A finger strap on a hand exoskeleton is tightened by a knob, whose M3 thread lifts this block by up to 4 mm and the strap with it, with as much as 100 N. From the knob's axis and the block's underside: a flanged brass insert for a 4.5 mm hole stands on the axis, its 7 mm flange 4.5 mm up; the strap, a tape 11 mm wide and 0.8 mm thick, lies under that flange and must hang down on both sides about 5 mm from the axis without wandering; and a fixed upright tongue, 6 mm wide and 1.8 mm thick, starts 5.9 mm in front of the axis and is there to stop the block from turning. The next finger's block limits the width to 16 mm, sweat is to be expected, and 80 are made a year.

The tape needs a smooth saddle to hang over and something to keep it there. The core is 9.6 mm wide, 11 mm long like the tape's width, and 3.7 mm high, which with the 0.8 mm tape puts the flange at 4.5 mm. Its top edges are rounded to 0.8 mm where the tape bends.

Round the foot runs a rim 14.6 mm square and 2.2 mm high. Slots of 1.4 × 11.4 mm between rim and core guide the tape down. A notch in the front edge takes the tongue with 0.2 mm of play on each side, so the block slides but can't turn.

With 50 N hanging on each side, the core bends across its insert hole: 50 × 4.8 / 14.8 mm³ = 16 MPa, which sintered PA12 stands. It's powder printed. The slots come with the shape, the insert melts straight into the hole, and sweat does the nylon no harm.

The model, in CadQuery:

```python
"""Strap block."""

import cadquery as cq

PRINT_PLAY = 0.2
BLOCK_H = 3.7
BLOCK_CORE = 9.6
BLOCK_RIM = 14.6
BLOCK_RIM_H = 2.2
CORE_R = 0.8
GUIDE_W, GUIDE_T, GUIDE_FROM = 6, 1.8, 5.9  # the fixed tongue stands in a notch of the block, and keeps it from turning
STRAP_W = 11
STRAP_T = 1.2  # a slot's width without its play; the tape itself is 0.8 thick
KNOB_INSERT_D = 4.5

rim = (
    cq.Workplane("XY")
    .rect(BLOCK_RIM, BLOCK_RIM)
    .extrude(BLOCK_RIM_H)
    .edges("|Z")
    .fillet(1.5)
    .faces("<Z or >Z")
    .edges()
    .chamfer(0.4)
)

core = (
    cq.Workplane("XY")
    .rect(BLOCK_CORE, STRAP_W)
    .extrude(BLOCK_H)
    .edges("|Y and >Z")
    .fillet(CORE_R)
)

slots = (
    cq.Workplane("XY")
    .rarray(BLOCK_CORE + STRAP_T + PRINT_PLAY, 1, 2, 1)
    .rect(STRAP_T + PRINT_PLAY, STRAP_W + 2 * PRINT_PLAY)
    .extrude(BLOCK_H, both=True)
)

notch = (
    cq.Workplane("XY")
    .center(0, GUIDE_FROM + GUIDE_T / 2)
    .rect(GUIDE_W + 2 * PRINT_PLAY, GUIDE_T + 2 * PRINT_PLAY)
    .extrude(BLOCK_H, both=True)
)

result = (
    rim.union(core)
    .cut(slots)
    .cut(notch)
    .faces(">Z")
    .workplane(origin=(0, 0, 0))
    .hole(KNOB_INSERT_D)
)
```
